- Rubber fender strips, 6 mm thick, are bolted under a steel wing along a row of M8 bolts about 400 mm apart. This part goes between the rubber and each nut, so that a snagged strip doesn't tear off over the nut.
- From the bolt's axis, the rubber's edge is 35 mm away and the wing's edge 32 mm on the other side.
- The nut is 13 across flats; the bolt clamps with 2 kN.
- Spray, salt and stones.
- 68 on a trailer, 20,400 a year.

Pressing on more rubber is the whole task. A 60 mm square reaches 30 from the bolt, just inside both edges, and bears on about 3,500 mm². At 2 kN that is 0.57 MPa, enough to grip without cutting in.

The plate has to stay flat for its corners to press. In 4 mm S355 the overhang beyond the nut sees about 59 MPa, so it does. The corners have a 6 mm radius, since a sharp one would start a tear when the strip flaps. The hole is 9 for M8.

Twenty thousand a year is enough for a press tool. A compound die pierces the hole and blanks the outline in one stroke, so the hole stays central. Tumbling takes off the burr that would face the rubber, and zinc plating covers the cut edges too.

The part in CadQuery (millimetres):

```python
"""Clamp washer."""

import cadquery as cq

LIGHT = 4
CORNER_R = 6
CLEAR = {8: 9, 12: 13.5, 16: 17.5, 20: 22, 24: 26}
CLAMP = 60

length = CLAMP
width = CLAMP
t = LIGHT
d = CLEAR[8]
r = CORNER_R

result = (
    cq.Workplane("XY")
    .box(length, width, t, centered=(True, True, False))
    .edges("|Z")
    .fillet(r)
    .faces(">Z")
    .workplane()
    .hole(d)
)
```
